Two mitre gears join a level motor to an upright shaft. Your piece keeps their distance right by tying the shaft to the motor.

Origin: the shaft's axis, 0.1 mm below the driven gear's hub. X points to the motor.
- A plate on the motor's face ends at x = 44. The motor's two lower M3 screw holes are at y = ±15.5, z = 14.6. The screws are 10 mm long; the plate takes 2 mm of that and the motor's threads are 5 mm deep.
- The shaft runs in a bought bush, 10 mm outside and 4.5 mm long, with a 1 mm flange underneath. The flange rests on a clip that props much of the drive's weight.
- The gear on the motor comes down to z = 10 between x = 15 and 30. A coupling on the motor's shaft comes down to z = 24.
- Bottles pass below z = -9.6.

Loads at the shaft: 24 N along y, 6 N away from the motor and 6 N up or down. 100 a year.

Mesh depends on the distance from bush to motor face, so both surfaces belong in one piece. It is milled from 6061 aluminium; a bent or bolted bracket would add its own error.

A level arm, 16 mm wide and 5 mm thick, passes under the motor's gear. It holds the bush in a 10 mm hole, pressed in. With the flange it reaches z = -6, clear of the bottles.

The arm ends in an upright cheek, 40 mm wide and 4 mm thick, against the motor plate. The cheek stops at z = 18.5, below the coupling. The motor's own screws pass through it in 3.2 mm holes and keep 4 mm of thread.

The 24 N acts 40 mm from the cheek: 960 N mm on a section modulus of 213 mm³ is 4.5 MPa. The arm bends by about 0.01 mm or less in either direction, so the teeth stay in place. Fillets of 6.5 mm join arm and cheek and suit the cutter.

The part in OpenSCAD (millimetres):

```openscad
// Steady. Origin on the shaft's axis, on the face under the driven gear.

$fn = 96;

PLATE_T = 2;
MOTOR_X = 46;
MOTOR_Z = 380.5;
MOTOR_HOLES = 31;
GEAR_END = 30;
STEADY_W = 16;
STEADY_T = 5;
STEADY_FILLET = 6.5;
CHEEK_T = 4;
CHEEK_W = 40;
CHEEK_H = 18.5;
CHEEK_HOLE = 3.2;
STEADY_END = MOTOR_X - PLATE_T;
STEADY_Z = MOTOR_Z - GEAR_END - 0.1;
CHEEK_HOLES = [for (s = [-1, 1]) [s * MOTOR_HOLES / 2, MOTOR_Z - MOTOR_HOLES / 2 - STEADY_Z]];  // y, z of the motor's lower screws
BUSH_HOLE = 10;

cheek = STEADY_END - CHEEK_T;
eps = 0.01;

module steady() {
    translate([0, 0, -STEADY_T])
        linear_extrude(STEADY_T)
            offset(r = -STEADY_FILLET) offset(delta = STEADY_FILLET) {
                circle(d = STEADY_W);
                translate([0, -STEADY_W / 2])
                    square([cheek + eps, STEADY_W]);
                translate([cheek, -CHEEK_W / 2])
                    square([CHEEK_T, CHEEK_W]);
            }
}

module upright() {
    translate([cheek, -CHEEK_W / 2, -STEADY_T])
        cube([CHEEK_T, CHEEK_W, STEADY_T + CHEEK_H]);
}

module bush_hole() {
    translate([0, 0, -STEADY_T - eps])
        cylinder(d = BUSH_HOLE, h = STEADY_T + 2 * eps);
}

module screw_holes() {
    for (p = CHEEK_HOLES)
        translate([cheek - eps, p[0], p[1]])
            rotate([0, 90, 0])
                cylinder(d = CHEEK_HOLE, h = CHEEK_T + 2 * eps);
}

difference() {
    union() {
        steady();
        upright();
    }
    bush_hole();
    screw_holes();
}
```
